A breaker's 800 A current-limiting fuse is a glass-fibre tube, 57 mm bore and 95 mm long, full of sand. We need the piece that closes each end and carries the current from the terminal blade to the fuse ribbons.

The blade is 51 x 9.5 mm with 1.5 mm edge radii, centred on the tube's axis. Inside, four ribbons end in feet 31 x 5 mm, to be soldered on 13 mm in from the tube's end. Taking the blade's broad faces as level, the feet fill the height from 18 mm below the axis to 13 mm above. Sand is poured in after closing, and an 8 mm plug then seals it. The pressure of a blown fuse mustn't drive the end out: for pins, the tube, 63.5 mm outside, has two 3 mm holes 8.5 mm in from each end, 45° to either side of straight down. Six per breaker, 6,000 a year.

It carries 800 A and has to take both solder and brazing, so it is copper: a disc turned from bar, 56.9 mm across to slide into the tube, and 12 mm thick. With its inner face at the ribbons' feet, its outer face lies 1 mm inside the tube's end, which leaves a recess for sealing.

The blade sits in a milled pocket 5 mm deep with 0.07 mm all round, a gap that brazing alloy fills. The pocket's floor alone gives 51 x 9.5 = 484 mm², or 1.7 A/mm². Beneath it 7 mm of copper spread the current to the four feet.

The filling hole is 8 mm, 19 mm above the axis: its lower edge at 15 mm clears the top ribbon's foot by 2 mm. Two radial 3 mm holes, 4.5 mm from the inner face and on the side away from the filling hole, take pins through the tube wall, which hold the end against the pressure.

The model, in CadQuery:

```python
"""Fuse end. The bell: the blade is brazed into its pocket, the elements are soldered to its back.

The origin is the middle of the tube, on its axis; +Y runs out to the tube's end, +Z up to the filling hole.
"""

import math
import cadquery as cq

FUSE_D = 63.5
FUSE_BORE = 57
FUSE_BODY = 95
FUSE_GAP = 69
BLADE_W = 51
BLADE_T = 9.5
BLADE_R = 1.5
FILL_HOLE = 19
BLADE_SEAT = 5
FUSE_PIN_Y = 39
FUSE_PINS = (225, 315)
FUSE_FACE = FUSE_BODY / 2 - 1


def fuse_pin_hole(y, angle):
    x, z = math.cos(math.radians(angle)), math.sin(math.radians(angle))
    plane = cq.Plane(origin=(0, y, 0), xDir=(0, 1, 0), normal=(x, 0, z))
    return cq.Workplane(plane).workplane(offset=FUSE_D / 2 - 11).circle(3 / 2).extrude(12)


def blade_section(gap):
    return (
        cq.Sketch()
        .rect(BLADE_W + 2 * gap, BLADE_T + 2 * gap)
        .vertices()
        .fillet(BLADE_R + gap)
    )


# drawn on the outer face, extruded towards the back
face = cq.Workplane("XZ", origin=(0, FUSE_FACE, 0))
thickness = FUSE_FACE - FUSE_GAP / 2

part = face.circle((FUSE_BORE - 0.1) / 2).extrude(thickness).edges("%CIRCLE").chamfer(0.4)
part = part.cut(face.placeSketch(blade_section(0.07)).extrude(BLADE_SEAT))
part = part.cut(face.center(0, FILL_HOLE).circle(8 / 2).extrude(thickness))  # the sand goes in here
for angle in FUSE_PINS:
    part = part.cut(fuse_pin_hole(FUSE_PIN_Y, angle))

result = part
```
